Under the wooden arm of a yarn winder sits the pulley that turns it. Measure in mm from the arm's underside, on the main axis.

A round belt, 5 thick, runs 19 below the underside and pulls with about 15 N. At the crank wheel it runs on a radius of 65, and the arm should make 2.8 to 3.3 turns per crank turn. The torque reaches 82 N·mm; the arm weighs about 0.9 kg with the bobbin and a full cake.

The pulley also houses the arm's lower bearing, 8 × 16 × 5, which should sit far from the upper one, whose centre is 17.5 above the underside. A spring of 10.2 outside diameter stands on the lower bearing's inner ring, presses it down with about 8 N and passes up through the pulley. The arm has a recess, Ø20 × 5, on the axis. Fixings may enter only its +X half, up to 15 deep. The base lies 44 below the underside, and the arm can sink by 3. 3,000 a year.

The ratio sets the diameter. The belt's centre runs 1 mm below the rim, so a 44 mm pulley works at 21 mm radius, and 65 / 21 = 3.1.

I turn it from beech, 26 mm high. The bearing sits in the lower end, in a 15.9 mm seat with a shoulder. That puts the two bearings 41 mm apart and the belt only 4.5 mm above the lower one, so its pull hardly tilts the arm. When the arm sinks, 15 mm stays free above the base. The 12 mm bore clears the spring. The spring pushes the bearing down, away from its shoulder, and a press fit in beech slackens as the wood moves, so the bearing is pressed in with epoxy.

The groove is round at the bottom, with flanks opening at 20°, and has about 4 mm of wood below it.

A spigot, 19.9 × 4.5 mm, centres the pulley in the arm and is glued. Two countersunk 3 × 40 mm screws reach 14 mm into the arm. At 14.5 mm radius their holes pass between bearing seat and groove.

The model, in CadQuery:

```python
"""Pulley, with its lower end at z = 0 and the arm's underside at z = 26. ARM_Z and BELT_Z are heights above the table."""

from math import cos, radians, sin
import cadquery as cq

B688 = (8, 16, 5, 10.6)
SCREW_D = 3
SCREW_CLEAR = 3.2
BELT_D, BELT_Z = 5, 51
TIGHT, GLUE = 0.1, 0.1  # press fit and glue gap in wood
EDGE = 0.5  # broken edges and lead-ins
ROOM = 0.5  # beyond the spigot's end
BELT_SINK, GROOVE_FLARE = 1, 20  # the belt's centre below the rims; slope of the grooves' flanks
ARM_Z = 70
ARM_BORE = 12
PULLEY_D, PULLEY_H = 44, 26
SPIGOT_D, SPIGOT_H, SCREW_R, SCREW_ANGLE = 20, 5, 14.5, 35


def belt_groove(d, z):
    """The room of the groove in a rim of diameter d."""
    flare = radians(GROOVE_FLARE)
    centre = d / 2 - BELT_SINK
    seat_x, seat_y = centre - BELT_D / 2 * sin(flare), BELT_D / 2 * cos(flare)
    outer_x, outer_y = seat_x + BELT_D * cos(flare), seat_y + BELT_D * sin(flare)
    return (
        cq.Workplane("XZ", origin=(0, 0, z))
        .moveTo(outer_x, outer_y)
        .lineTo(seat_x, seat_y)
        .threePointArc((centre - BELT_D / 2, 0), (seat_x, -seat_y))
        .lineTo(outer_x, -outer_y)
        .close()
        .revolve(360, (0, 0), (0, 1))
    )


SCREW_PLACES = [(SCREW_R * cos(radians(a)), SCREW_R * sin(radians(a))) for a in (SCREW_ANGLE, -SCREW_ANGLE)]
UNDERSIDE = cq.Plane(origin=(0, 0, 0), xDir=(1, 0, 0), normal=(0, 0, -1))

pulley = (
    cq.Workplane("XY")
    .circle(PULLEY_D / 2)
    .extrude(PULLEY_H)
    .faces("<Z")
    .edges()
    .chamfer(EDGE)
    .faces(">Z")
    .workplane()
    .circle((SPIGOT_D - GLUE) / 2)
    .extrude(SPIGOT_H - ROOM)
    .cut(belt_groove(PULLEY_D, BELT_Z - ARM_Z + PULLEY_H))
)

pulley = (
    pulley.copyWorkplane(cq.Workplane(UNDERSIDE))
    .hole(ARM_BORE)
    .copyWorkplane(cq.Workplane(UNDERSIDE))
    .hole(B688[1] - TIGHT, B688[2])
    .copyWorkplane(cq.Workplane(UNDERSIDE))
    .pushPoints(SCREW_PLACES)
    .cskHole(SCREW_CLEAR, 2 * SCREW_D, 90)
)

result = pulley
```
